Design the plate behind the patient's back in a gait trainer. It carries the body support and a back pad. Heights count from the hip axis, sideways from the centre line.

- Behind it: a flat sheet, and four M6 posts at ±45, heights −5 and 160.
- In front: a support block with four M8 threads at ±48, heights 22 and 78. Two sliding rods with 30 mm washers pass through at ±35, height 50.
- Pad: 365 × 300 mm, centred at height 352.
- Two shoulder straps are clamped on the rear face at ±102, height 465, and run up over the top. Each clamp has two M5 screws 22 mm apart, tilted 6°. The straps only steady the trunk.
- Moving arms pass beside the plate from ±160 outward, up to height 117.

The block brings in 1,000 N downward and 203 N m tipping forward. One per machine, 100 a year.

The tipping moment goes into posts 165 mm apart: 203 / 0.165 = 1,230 N on each pair. The plate bends most at the block's upper screws, 1,230 × 82 mm = 101 N m. With about 170 mm of net width there, 10 mm of 6061-T6 sees 36 MPa.

One laser-cut profile does both jobs. It is 200 mm wide at the waist, which leaves 60 mm to the arms on each side, and widens to 340 mm behind the pad. Four windows of 50 × 160 mm under the pad save about 0.8 kg.

The post screws are countersunk in front and the block screws behind, so both faces lie flat against their neighbours. Holes of 32 mm let the 30 mm washers through. The strap holes are tapped M5 in the plate. The outline's rear edge is rounded to 3 mm because the shoulder straps bend over it.

CAD program (OpenSCAD, mm):

```openscad
// Back plate. Its rear edge, which the shoulder straps pass, is rounded.

$fn = 96;
eps = 0.01;

PLATE_TOP = 180;
FRONT_BOTTOM = -20;
POST_X = 45;
POST_HEIGHTS = [160, -5];
BACK_T = 10;
BACK_TOP = 495;
BACK_WAIST_W = 200;
BACK_W = 340;
BACK_SHOULDER = 260;
BACK_EDGE = 3;
BACK_WINDOW = [50, 160];
BACK_WINDOW_HEIGHT = 350;
BACK_WINDOWS_X = [-112.5, -37.5, 37.5, 112.5];
BACK_WINDOW_R = 15;
SUPPORT_ROD_X = 35;
SUPPORT_HEIGHT = 50;
SUPPORT_WASHER_D = 30;
SUPPORT_BLOCK_HOLES = [96, 56];
SHOULDER_X = 102;
SHOULDER_HEIGHT = 465;
SHOULDER_SPLAY = 6;
CLAMP_HOLES = [-11, 11];
CLEAR = [[3, 3.4], [4, 4.5], [5, 5.5], [6, 6.6], [8, 9], [10, 11]];
UP = [0, 0, 1];
DOWN = [0, 0, -1];
CORNER_STEPS = 24;
EDGE_STEPS = 8;

function polar(radius, angle) = radius * [cos(angle), sin(angle)];

function corners_of(size, z, middle = [0, 0]) =
    [for (i = [-1, 1], j = [-1, 1]) [middle[0] + i * size[0] / 2, middle[1] + j * size[1] / 2, z]];

function at_level(spots, z) = [for (spot = spots) [spot[0], spot[1], z]];

// Holes from the spots along way.
module hole(spots, way, d, depth, sink = 0) {
    for (spot = spots)
        translate(spot)
            rotate([way == DOWN ? 180 : 0, 0, 0]) {
                translate([0, 0, -eps])
                    cylinder(d = d, h = depth + 2 * eps);
                if (sink > 0)
                    translate([0, 0, -eps])
                        cylinder(r1 = sink / 2 + eps, r2 = d / 2, h = (sink - d) / 2 + eps);
            }
}

// For ISO 10642 heads.
module countersunk(spots, way, thread, depth) {
    hole(spots, way, lookup(thread, CLEAR), depth, sink = round(22.4 * thread) / 10);
}

// The arc at corner b (x, y, radius) between a and c, moved aside to the left.
function corner_arc(a, b, c, aside) =
    let (
        before = atan2(b[1] - a[1], b[0] - a[0]),
        u = [b[0] - a[0], b[1] - a[1]],
        v = [c[0] - b[0], c[1] - b[1]],
        turn = atan2(u[0] * v[1] - u[1] * v[0], u * v),
        radius = b[2],
        hand = sign(turn),
        centre = [b[0], b[1]] - polar(radius * tan(abs(turn) / 2), before)
            + polar(radius * hand, before + 90)
    )
    [for (i = [0:CORNER_STEPS])
        centre + polar(aside - radius * hand, before + 90 + turn * i / CORNER_STEPS)];

// A closed outline from corners (x, y, radius), counterclockwise, moved inwards by aside.
function outline(corners, aside = 0) =
    let (n = len(corners))
    [for (k = [0:n - 1])
        each corner_arc(corners[(k + n - 1) % n], corners[k], corners[(k + 1) % n], aside)];

// The outline from z = 0 down to -t, with its lower edge rounded.
module rounded_plate(corners, t, edge) {
    levels = [
        [0, 0],
        for (i = [0:EDGE_STEPS])
            let (a = 90 * i / EDGE_STEPS)
            [edge * (1 - cos(a)), -t + edge * (1 - sin(a))]
    ];
    n = len(corners) * (CORNER_STEPS + 1);
    last = len(levels) - 1;
    polyhedron(
        points = [for (level = levels) each [for (p = outline(corners, level[0])) [p[0], p[1], level[1]]]],
        faces = [
            [for (i = [n - 1:-1:0]) i],
            for (j = [0:last - 1], i = [0:n - 1])
                let (next = (i + 1) % n)
                [j * n + i, j * n + next, (j + 1) * n + next, (j + 1) * n + i],
            [for (i = [0:n - 1]) last * n + i]
        ],
        convexity = 4
    );
}

POST_SPOTS = [for (s = [-1, 1], h = POST_HEIGHTS) [s * POST_X, h]];
SUPPORT_SPOTS = [for (s = [-1, 1]) [s * SUPPORT_ROD_X, SUPPORT_HEIGHT]];

waist = BACK_WAIST_W / 2;
wide = BACK_W / 2;
half = [
    [waist, FRONT_BOTTOM, 12],
    [waist, PLATE_TOP, 30],
    [wide, BACK_SHOULDER, 40],
    [wide, BACK_TOP, 40]
];
other_half = [for (i = [len(half) - 1:-1:0]) [-half[i][0], half[i][1], half[i][2]]];
straps = [for (x = CLAMP_HOLES, s = [-1, 1])
    [s * SHOULDER_X, SHOULDER_HEIGHT] + polar(x, s * SHOULDER_SPLAY)];

difference() {
    rounded_plate(concat(half, other_half), BACK_T, BACK_EDGE);

    for (x = BACK_WINDOWS_X)
        translate([x, BACK_WINDOW_HEIGHT, -BACK_T - eps])
            linear_extrude(BACK_T + 2 * eps)
                offset(r = BACK_WINDOW_R)
                    square(BACK_WINDOW - 2 * [BACK_WINDOW_R, BACK_WINDOW_R], center = true);

    countersunk(at_level(POST_SPOTS, 0), DOWN, 6, BACK_T);
    countersunk(corners_of(SUPPORT_BLOCK_HOLES, -BACK_T, [0, SUPPORT_HEIGHT]), UP, 8, BACK_T);
    hole(at_level(SUPPORT_SPOTS, 0), DOWN, SUPPORT_WASHER_D + 2, BACK_T);
    hole(at_level(straps, 0), DOWN, 5, BACK_T);
}
```
